This shell joins a robotic hand to its bench post and houses the drives; in mm from the wrist, x runs forward, y toward the palm and z up. The palm takes M3 screws at (y,z) (4.5,±18), 3 mm dowels at (21,−24) and (21,0), and five 0.6 lines at y 6, z −8 to 8 by 4; the post's 24×12 tenon, of acrylic sheet whose thickness varies by 5%, at x −65, y 25 rises from z −41 to −26.5, clamped by M4 bolts along x at y 19 and 31, z −32.5, with a loose 6 mm jaw behind; the drive bed rests at y 26.4 on screws at (x,z) (−114,±24) and (−46,0), its servos reaching y 43.4; a 58×34 board lies on top, screwed at (x,y) (−59,4) and (−109,30); a 46×44 supply box meets x −125 with M3 screws at (y,z) (33,±12) and its leads through (33,0); a cover meets the shell at y 8 and takes M2.5 screws at (x,z) (−23,±28) and, through the rear, (y,z) (13,±27). Ten a year, each carrying 2.6 N m at the tenon.

The tenon's 2.6 N m is the hard part, so I print the shell solid in PETG, open side up. Posts and webs then rise straight from the palm-side wall. The 20 mm outer corners need support, and so do the socket's side wall and rib at y 10.3 to 12.8, which hang 12 and 8.5 mm out from the floor. The bay's floor needs it too at x −64 to −57, where it hangs 7 mm out over the lead slot, as do the bosses for the board and the supply box, which stand out sideways by 4 and 5 mm.

The socket has a 12 mm front wall with slots that keep the two M4 nuts from turning. The loose jaw closes it from behind, so both faces of the tenon bear whatever its thickness. The socket's side walls run on as ribs from x −100 to −23 and spread the moment along the floor. Two 8 mm holes in the rear wall let the bolts go in on a straight driver.

The long walls are 2.5 mm thick. The inner face lies at y 45.5, which clears the servos by 2.1 mm. The wrist bulkhead is 6 mm thick, with 1.5 mm eyes for the lines. Webs tie the bed's two rear posts to the 4 mm rear wall, against the lines' pull.

The board sits in a bay on top, whose floor is open toward the cover, so leads and plugs needn't be fished through. Slots in the underside and palm side let air past the servos.

The model, in CadQuery:

```python
"""Forearm shell. The palm-side body of the forearm, with the wrist bulkhead, the board's bay and the upright's socket."""

import cadquery as cq

AXIS_Y = 19
PLAY = 0.3  # between printed faces that move or pass
FIT = 0.2  # on each side, between printed faces that are pushed together
UPRIGHT_PLAY = 0.8
LEAD = 0.4  # lead-in chamfers
PILOT = {2: 1.6, 2.2: 1.8, 2.9: 2.3}  # for thread-forming screws
M3_INSERT = (4, 8)
M25_INSERT = (3.5, 7)
CLEAR = {2.2: 2.5, 2.5: 2.9, 2.9: 3.2, 3: 3.4, 4: 4.5}
CHANNEL_D = 1.5
DIGITS = ("thumb", "index", "middle", "ring", "little")
LINE_PITCH, LINE_Y = 4, 6  # the five tendons side by side in the forearm
LINE_Z = {name: (2 - k) * LINE_PITCH for k, name in enumerate(DIGITS)}
WRIST_SCREWS = [(4.5, -18), (4.5, 18)]  # y, z; a key reaches them when the cover and the comb that parts the tendons are off
WRIST_DOWELS = [(21, -24), (21, 0)]
DOWEL_D, DOWEL_L = 3, 8  # in blind holes on both sides
ARM_ROWS = [(-126, 40), (-108, 41), (-90, 41), (-72, 41), (-54, 41), (-36, 39.5), (-18, 36), (0, 35)]
ARM_L = -ARM_ROWS[0][0]
ARM_HALF_H = max(h for _, h in ARM_ROWS)
ARM_T, ARM_R = 58, 20
ARM_BACK, ARM_INNER = AXIS_Y - ARM_T / 2, AXIS_Y + ARM_T / 2
ARM_EDGES = (4, 3)  # rear and front
WALL, REAR_WALL, BULKHEAD = 2.5, 4, 6
SPLIT_Y = 8  # seam between cover and shell
GRILLE_AT, GRILLE_SLOT, GRILLE_PITCH, GRILLE_COUNT = (-69, 4), (22, 4), (27, 8), (3, 6)  # in the palm side, over the servos' cases
INTAKE_AT, INTAKE_SLOT, INTAKE_PITCH, INTAKE_COUNT = (-98, 28), (14, 4), 8, 4  # in the underside; the air leaves by the grille and the bay
COVER_SCREWS = [(-23, -28), (-23, 28)]  # x, z
COVER_BOSS_D = 8
SPIGOT_D = 7
SPIGOT_H = 2
LUG_Y = 13
LUG_Z = 27
BAY_FLOOR_Z, BAY_Y = 34, (-1, 40)  # the board's bay on top
LEAD_SLOT_Y, LEAD_SLOT_W = 37, 6  # a plug passes
LEAD_SLOT_X, BAY_OPENING_X = (-104, -57), (-104, -64)  # the floor is open toward the cover, so leads and plugs go in with the bed
WIRE_HOLE, WIRE_HOLE_D = (33, 0), 7  # y, z
BED_Y, BED_T = 20.4, 6
BED_SCREWS = [(-114, -24), (-114, 24), (-46, 0)]  # x, z
POST_D, WEB_T, BOX_BOSS_D = 10, 4, 8
BOARD_L = 58
BOARD_LIFT = 4
BOARD_X = -113
BOARD_SCREWS = [(54, 4), (4, 30)]
BOARD_RESTS = [(2, 10), (55.5, 18)]
BOX_T = 46
BOX_H = 44
BOX_R = 4
BOX_SUNK = 1
BOX_FRONT = -ARM_L + BOX_SUNK
BOX_SCREWS = [(33, -12), (33, 12)]  # y, z
UPRIGHT_X = -65
UPRIGHT_T = 12
TENON_Y, TENON_W, TENON_TOP, TENON_ROOT_R = 25, 24, -26.5, 2
TENON_SCREWS, TENON_SCREW_Z = (19, 31), -32.5  # y and z of two through-bolts; they stand high, where the tenon's moment has fallen away
JAW_T = 6  # the socket's rear wall is a loose jaw, so both faces of the tenon bear whatever the sheet's thickness
SOCKET_WALLS, KEEL_X, KEEL_TOP = (12, 2.5), (-100, -23), -30  # front and side walls; the side walls run on as ribs
NUT_AF, NUT_H, NUT_DEPTH = 7, 3.2, 6  # ISO 4032 M4 nuts drop into the front wall, this far behind its face
ACCESS_D, ACCESS_L = 8, 18  # through the forearm's rear wall and past the bed's post: the bolts go in from outside on a straight driver
X, Y, Z = cq.Vector(1, 0, 0), cq.Vector(0, 1, 0), cq.Vector(0, 0, 1)


def seat(at, out):
    """A place on a face, with z pointing out of it."""
    return cq.Plane(origin=at, normal=out)


def slab(x, y, z):
    """A box between three pairs of limits."""
    middle = tuple(sum(pair) / 2 for pair in (x, y, z))
    return cq.Workplane("XY", origin=middle).box(*(abs(b - a) for a, b in (x, y, z)))


def about(middle, size):
    return middle - size / 2, middle + size / 2


def bore(places, d, depth, lead=LEAD, room=None):
    """Tools for holes with a lead-in, down from each place; room: diameter and height kept free above it."""
    mouth = [(d / 2, -lead), (d / 2 + lead, 0)] if lead else [(d / 2, 0)]
    above = [(room[0] / 2, 0), (room[0] / 2, room[1]), (0, room[1])] if room else [(0, 0)]
    outline = [(0, -depth), (d / 2, -depth), *mouth, *above]
    tool = cq.Workplane("XZ").polyline(outline).close().revolve(360, (0, 0, 0), (0, 1, 0)).val()
    return cq.Workplane("XY").newObject([tool.moved(place.location) for place in places])


def post(places, d, height):
    """Bosses, down from each place."""
    bosses = cq.Workplane("XY")
    for place in places:
        bosses = bosses.add(cq.Workplane(place).circle(d / 2).extrude(-height))
    return bosses


def lofted(rows):
    """A smooth body along x through rounded sections."""
    sections = []
    for x, back, low_face, high_face, z0, z1, radius in rows:
        corners = [cq.Vector(*p) for p in ((back, z0), (low_face, z0), (high_face, z1), (back, z1))]
        section = cq.Face.makeFromWires(cq.Wire.makePolygon(corners, close=True))
        section = section.fillet2D(radius, section.Vertices())
        sections.append(section.moved(cq.Plane.named("YZ", (x, 0, 0)).location).outerWire())
    return cq.Workplane(obj=cq.Solid.makeLoft(sections))


def arm_body(inset):
    return lofted([(x, ARM_BACK + inset, ARM_INNER - inset, ARM_INNER - inset, inset - h, h - inset, ARM_R - inset) for x, h in ARM_ROWS])


BAY_X = (BOARD_X - 1, BOARD_X + BOARD_L + 1)
COVER_BOSS_TOPS = [seat((x, SPLIT_Y - SPIGOT_H, z), -Y) for x, z in COVER_SCREWS]
LUG_SEATS = [seat((BOX_FRONT, LUG_Y, side * LUG_Z), -X) for side in (-1, 1)]
TENON_REAR, TENON_FRONT = about(UPRIGHT_X, UPRIGHT_T)
SOCKET_REAR, SOCKET_FRONT = TENON_REAR - JAW_T, TENON_FRONT + SOCKET_WALLS[0]
WRIST_SEATS = [seat((-BULKHEAD, y, z), -X) for y, z in WRIST_SCREWS]
WRIST_EYES = [seat((0, LINE_Y, z), X) for z in LINE_Z.values()]  # a tendon passes, but not the 2 mm tube that lines its way through the palm
BOX_INSERTS = [seat((BOX_FRONT, y, z), -X) for y, z in BOX_SCREWS]
BED_POSTS = [seat((x, BED_Y + BED_T, z), -Y) for x, z in BED_SCREWS]
BOARD_SEATS = [seat((BOARD_X + x, y, BAY_FLOOR_Z + BOARD_LIFT), Z) for x, y in BOARD_SCREWS]
REST_SEATS = [seat((BOARD_X + x, y, BAY_FLOOR_Z + BOARD_LIFT), Z) for x, y in BOARD_RESTS]

arm_skin = (
    arm_body(0)
    .faces("<X").edges().fillet(ARM_EDGES[0])
    .faces(">X").edges().fillet(ARM_EDGES[1])
)
box_seat = (  # seat of the supply box
    slab((BOX_FRONT - 2 * BOX_SUNK, BOX_FRONT), about(AXIS_Y, BOX_T + 2 * FIT), about(0, BOX_H + 2 * FIT))
    .edges("|X").fillet(BOX_R + FIT)
)
arm_skin = arm_skin.cut(box_seat)

room = arm_body(WALL).intersect(slab((REAR_WALL - ARM_L, -BULKHEAD), about(0, 200), about(0, 200)))
room = room.cut(slab((BAY_X[0] - WALL, BAY_X[1] + WALL), (0, ARM_INNER), (BAY_FLOOR_Z - WALL, 60)))
near, far = about(TENON_Y, TENON_W + 2 * FIT)
room = room.cut(slab((TENON_FRONT, SOCKET_FRONT), (near, far), (-60, TENON_TOP)))  # the socket's front wall
for span in ((near - SOCKET_WALLS[1], near), (far, ARM_INNER)):  # its side walls, and ribs that spread its moment
    room = room.cut(slab((SOCKET_REAR, SOCKET_FRONT), span, (-60, TENON_TOP)))
    room = room.cut(slab(KEEL_X, span, (-60, KEEL_TOP)))
room = room.cut(post(BED_POSTS, POST_D, ARM_T))
for x, z in BED_SCREWS[:2]:  # webs that take the tendons' pull into the rear wall
    room = room.cut(slab((-ARM_L, x), (BED_Y + BED_T, ARM_INNER), about(z, WEB_T)))
room = room.cut(post(COVER_BOSS_TOPS, COVER_BOSS_D, ARM_T))
for x, z in COVER_SCREWS:  # webs from those bosses to the wall
    room = room.cut(slab(about(x, WEB_T), (SPLIT_Y, ARM_INNER), (z, 2 * z)))
room = room.cut(post(BOX_INSERTS, BOX_BOSS_D, M3_INSERT[1]))

part = (
    arm_skin
    .cut(room)
    .cut(slab((-ARM_L - 1, -BULKHEAD), (ARM_BACK - 1, SPLIT_Y), about(0, 200)))
    .union(post(COVER_BOSS_TOPS, SPIGOT_D, SPIGOT_H))  # spigots that locate the cover
    .cut(bore(COVER_BOSS_TOPS, *M25_INSERT, lead=0))
    .cut(bore(LUG_SEATS, CLEAR[2.5], REAR_WALL, lead=0, room=(5, 2)))
)

part = (
    part
    .cut(slab(BAY_X, BAY_Y, (BAY_FLOOR_Z, 60)))
    .union(slab(BAY_X, (0, SPLIT_Y), (BAY_FLOOR_Z - WALL, BAY_FLOOR_Z)))
    .union(post(BOARD_SEATS, 5.5, BOARD_LIFT))
    .union(post(REST_SEATS, 3, BOARD_LIFT))
    .cut(bore(BOARD_SEATS, PILOT[2.2], BOARD_LIFT + WALL))
    .cut(slab(LEAD_SLOT_X, about(LEAD_SLOT_Y, LEAD_SLOT_W), (BAY_FLOOR_Z - WALL - 1, BAY_FLOOR_Z)))
    .cut(slab(BAY_OPENING_X, BAY_Y, (BAY_FLOOR_Z - WALL - 1, BAY_FLOOR_Z)))
)

mouth = (  # the socket's mouth; its lead-in clears the tenon's root
    cq.Workplane("YZ", origin=(TENON_FRONT, 0, 0))
    .polyline([
        (near, TENON_TOP),
        (near, TENON_ROOT_R - ARM_HALF_H),
        (near - 2 * TENON_ROOT_R, -TENON_ROOT_R - ARM_HALF_H),
        (far, -TENON_ROOT_R - ARM_HALF_H),
        (far, TENON_TOP),
    ])
    .close()
    .extrude(-UPRIGHT_T - UPRIGHT_PLAY)
)
part = part.cut(mouth)
part = part.cut(bore([seat((TENON_FRONT, y, TENON_SCREW_Z), -X) for y in TENON_SCREWS], CLEAR[4], SOCKET_WALLS[0]))
nut_x = TENON_FRONT + NUT_DEPTH
for y in TENON_SCREWS:  # slots that hold the nuts from turning
    nut = (
        cq.Workplane("YZ", origin=(nut_x, y, TENON_SCREW_Z))
        .polygon(6, NUT_AF + 2 * FIT, circumscribed=True)
        .extrude(NUT_H + 2 * FIT)
    )
    slot = slab((nut_x, nut_x + NUT_H + 2 * FIT), about(y, NUT_AF + 2 * FIT), (TENON_SCREW_Z, TENON_TOP))
    part = part.cut(nut.union(slot))
part = part.cut(bore([seat((-ARM_L, y, TENON_SCREW_Z), -X) for y in TENON_SCREWS], ACCESS_D, ACCESS_L, lead=0))
part = part.cut(bore(BED_POSTS, PILOT[2.9], 10))

part = (
    part
    .cut(bore(WRIST_SEATS, CLEAR[3], BULKHEAD, lead=0))
    .cut(bore([seat((0, y, z), X) for y, z in WRIST_DOWELS], DOWEL_D + 2 * FIT, DOWEL_L / 2 + PLAY))
    .cut(bore(WRIST_EYES, CHANNEL_D, BULKHEAD, lead=0))
    .cut(bore(BOX_INSERTS, *M3_INSERT, lead=0))
    .cut(bore([seat((BOX_FRONT, *WIRE_HOLE), -X)], WIRE_HOLE_D, REAR_WALL))
)

# grille and intake
grille = (
    cq.Workplane("XZ", origin=(GRILLE_AT[0], ARM_INNER + 1, GRILLE_AT[1]))
    .rarray(*GRILLE_PITCH, *GRILLE_COUNT)
    .slot2D(*GRILLE_SLOT)
    .extrude(3 * WALL)
    .cut(slab(  # the wall stays whole under the bed's middle post
        about(GRILLE_AT[0] + GRILLE_PITCH[0], GRILLE_PITCH[0]),
        about(ARM_INNER, 20),
        about(0, GRILLE_PITCH[1]),
    ))
)
intake = (
    cq.Workplane("XY", origin=(*INTAKE_AT, -ARM_HALF_H - 1))
    .rarray(INTAKE_PITCH, 1, INTAKE_COUNT, 1)
    .slot2D(*INTAKE_SLOT, 90)
    .extrude(3 * WALL)
)

result = part.cut(grille).cut(intake)
```
